- The rack is a stack of shelves with an open front. This member ties their front ends together on the right side.
- Datum: front edge of the shelves, underside of the lowest.
- It lies against flat shelf flanges, all in one plane. Five flanges rise 14 mm from 0, 46.9, 93.8, 140.7 and 187.6 mm. The sixth hangs from 235 down to 221 mm.
- Room outside that plane: 1.7 mm, to the next thing in the freezer.
- Hands pass its upper front corner when the rack is carried.
- Load: a full rack of 8.3 kg lifted by its top, at most 41 N in this member. It must also keep the shelves from leaning forward or back.
- Used at -80 °C; washed and autoclaved at 121 °C.
- Quantity: 1,000 a year.

With only 1.7 mm of room, the member has to be a flat strip. It is 304 stainless steel, 0.8 mm thick, laser cut and brushed, with no bends. Lifting hardly loads it: 41 N / (25 x 0.8) = 2 MPa.

Its width serves the joints. At 25 mm it takes two spot welds side by side on each flange, 12 mm apart, and a pair resists turning where a single weld would act as a hinge. The welds sit 8 mm above each shelf's underside and 9 mm below the top face, near the middle of the flanges.

The strip is 231 mm high, so it ends 4 mm below the rack's top face. Its upper front corner has a 6 mm radius where hands pass; the upper rear corner has 1.5 mm.

At the exact middle of its flange, the top pair of welds would be too near the strip's upper edge: 231 - 228 = 3 mm, where a 3 mm weld wants about 4.5 mm. Metal can spit out there, at an edge that hands pass. So this pair sits 2 mm lower, at 226 mm above the datum; that leaves 5 mm to the strip's upper edge and 5 mm to the flange's lower edge.

The model, in FreeCAD:

```python
"""Right upright. Lies outer face up, its front edge on x = 0. hand: 1 on the rack's right side, -1 on its left."""

import FreeCAD as App
import Part
from FreeCAD import Vector

THIN = 0.5  # shelves
THICK = 0.8  # this strip
CORNER_R = 1.5  # corners of blanks that a hand can meet
DENT_D, DENT_DEPTH = 3, 0.05  # what a welding electrode leaves; the blanks are plain
HEIGHT = 235
LEVELS = 5
PITCH = (HEIGHT - THIN) / LEVELS
FLANGE = 14
UPRIGHT_W, UPRIGHT_H, NOSE_R = 25, 231, 6
WELD_UP = 8  # above a shelf's underside
WELD_Z = [n * PITCH + WELD_UP for n in range(LEVELS)] + [(HEIGHT - FLANGE + UPRIGHT_H) / 2]  # the top pair is midway between the flange's lower edge and the strip's upper edge
UPRIGHT_WELD_X = (6.5, 18.5)


def dents(places):
    """The faces of the spot welds at these places."""
    circles = [Part.Circle(place, Vector(0, 0, 1), DENT_D / 2) for place in places]
    return [Part.Face(Part.Wire(circle.toShape())) for circle in circles]


hand = 1

upright = Part.makeBox(UPRIGHT_W, UPRIGHT_H, THICK, Vector(min(0, hand * UPRIGHT_W), 0, 0))
for x, radius in (0, NOSE_R), (hand * UPRIGHT_W, CORNER_R):
    corner = Vector(x, UPRIGHT_H, THICK / 2)
    edges = [e for e in upright.Edges if e.CenterOfMass.distanceToPoint(corner) < 1e-4]
    upright = upright.makeFillet(radius, edges)

spots = dents([Vector(hand * x, z, THICK) for x in UPRIGHT_WELD_X for z in WELD_Z])
upright = upright.cut([spot.extrude(Vector(0, 0, -DENT_DEPTH)) for spot in spots])

result = upright
Part.show(result)
```
